A hand-turned tray is locked by a sprung plunger that enters holes in a ring under it. I need the housing for plunger and spring, fixed to the 8 mm steel platform below, whose underside can be reached.

Measure from the swivel axis and the platform's top. The plunger's axis is radial, 19 mm up. Its shoulder rests on the ring at 160 mm. Behind that is a body 24 mm in diameter and 62 long, then a 16 mm stem that runs out to a lever at 350 mm. The spring is 22 mm outside and needs 58 mm at rest. The plunger draws back 17 mm.

Free room runs from 166 to 330 mm out and up to 39 mm high, where the turntable passes. Someone leaning on the tray puts 1.8 kN sideways on the plunger at 155 mm. It needs regular grease. 40 a year.

At 40 a year this is a block of S235 flat bar, 130 × 100 × 36 mm, bored and reamed on the mill. It stands from 172 to 302 mm and clears the turntable by 3 mm.

A 24 mm bore runs in 108 mm from the front, and the last 22 mm is 16 mm for the stem. The step is the spring's seat, at 280 mm, exactly 58 mm behind the body. At rest 50 mm of the body is inside the bore, so the plunger is guided at two places well apart.

Three M8 threads in the underside take screws from below the platform. They form a triangle round the bore. The side load acts 82 mm from their middle, so the worst screw sees about 600 + 1,000 = 1.6 kN, which clamping friction can hold.

A 14 mm hole in one side reaches the bore for grease.

The model, in CadQuery:

```python
"""Lock block. Origin under the bore's mouth."""

import cadquery as cq

PITCH = {3: 0.5, 4: 0.7, 5: 0.8, 6: 1, 8: 1.25, 10: 1.5, 12: 1.75, 22: 1.5}
TAP_ROOM = 5

LOCK_Z, LOCK_X, LOCK_L, LOCK_Y, LOCK_W, LOCK_H = 19, 172, 130, -32, 100, 36
LOCK_BORE, LOCK_BORE_L, LOCK_GUIDE, LOCK_THREAD = 24, 108, 16, 18
LOCK_SCREWS = [(192, 50), (282, 50), (237, -21)]
LOCK_SIGHT = (33, 14)  # from the block's face, diameter


def lathe(*steps):
    """A solid turned about the z axis, from (diameter, z) corners."""
    return cq.Workplane("XZ").polyline([(d / 2, z) for d, z in steps]).close().revolve(360, (0, 0), (0, 1))


def tapped_hole(size, depth):
    """A blind tapped hole that goes up from z = 0 and ends in the drill's point."""
    core, drilled = round(size - PITCH[size] + 0.001, 1), depth + TAP_ROOM
    return lathe((0, 0), (size, 0), (size, depth), (core, depth), (core, drilled), (0, drilled + 0.3 * core))


block = (
    cq.Workplane("XY", origin=(0, LOCK_Y, 0))
    .box(LOCK_L, LOCK_W, LOCK_H, centered=False)
    .faces("<X")
    .workplane(origin=(0, 0, LOCK_Z))
    .cboreHole(LOCK_GUIDE, LOCK_BORE, LOCK_BORE_L)
    .faces("<Y")
    .workplane(origin=(LOCK_SIGHT[0], LOCK_Y, LOCK_Z))
    .hole(LOCK_SIGHT[1], -LOCK_Y)  # for grease
)
for x, y in LOCK_SCREWS:
    block = block.cut(tapped_hole(8, LOCK_THREAD).translate((x - LOCK_X, y, 0)))

result = block
```
